Inside the hollow base of a robot, a bundle of leads comes in from two sockets on a connector plate. A bought clip grips the bundle just behind the plate, so that no pull or twist reaches the sockets. This part holds the clip out from the plate.

Measured from the plate's inner face, on its upright centreline and at the height of the bundle's axis:
- The plate is 4 mm steel, and is painted after this part is on it.
- The clip's middle is 108 mm inward. Its boss ends 44 mm below the axis in a flat face with an M6 thread, 12 deep, open downward.
- The socket openings reach 32.5 mm below the axis.
- The nearest threads for the sockets' screws, M4 right through the plate, lie 41.5 mm below the axis and 16 mm to either side of the centreline.
- Plate and stay go in together through a window that ends 62 mm below the axis and is 120 mm wide.
- Pull on the leads: up to 100 N in any direction.

Indoors and dry. Yearly need: 60.

This is a short cantilever with one hole, so a piece of flat bar does it: S235, 25 x 8 mm, sawn to 120 mm and drilled. Its end is welded square to the connector plate, by fillets with a 3 mm throat: one across the underside, and one along the middle 15 mm of the top. The sides and the top corners stay free of weld, since the nearest socket threads begin 2.3 mm from those corners. Screws would need a bent foot and more holes through the plate, and the two pieces are painted together anyway.

The top lies 44 mm below the bundle's axis, where the clip's boss stands on it. That leaves 11.5 mm under the socket openings. The underside is at 52 mm, so the bar passes the window with 10 mm to spare.

A 100 N pull on the bundle, 108 mm along and 48 mm above the bar's middle, gives at most 11.8 N m at the weld. With 267 mm³ in the bar that is 44 MPa, and the tip moves about 0.2 mm. The two fillets, 8 mm apart, take 1480 N each, which is 33 MPa in the short one.

The 6.6 mm hole takes an M6 screw from below. An M6 x 16 leaves 8 mm in the boss. Beyond the hole the bar runs on for 8.7 mm.

The part in CadQuery (millimetres):

```python
"""Base stay. Its end at x = 0 is welded to the connector plate. It is drawn upside down: z = 0 is its top, on which the clip stands."""

import cadquery as cq

CLEAR = {3: 3.4, 4: 4.5, 5: 5.5, 6: 6.6, 8: 9, 10: 11, 12: 13.5, 16: 17.5, 20: 22}

PLUG_BOX_X = -308
BASE_STAY_W, BASE_STAY_L, BASE_CLIP_X = 25, 120, -200  # a flat bar on the connector plate carries the clip that grips the leads; the clip's X and the plate's are from the base's upright axis
CLAMP_T = 8

result = (
    cq.Workplane("XY")
    .box(BASE_STAY_L, BASE_STAY_W, CLAMP_T, centered=(False, True, False))
    .faces(">Z")
    .workplane(origin=(0, 0, CLAMP_T))
    .pushPoints([(BASE_CLIP_X - PLUG_BOX_X, 0)])
    .hole(CLEAR[6])
)
```
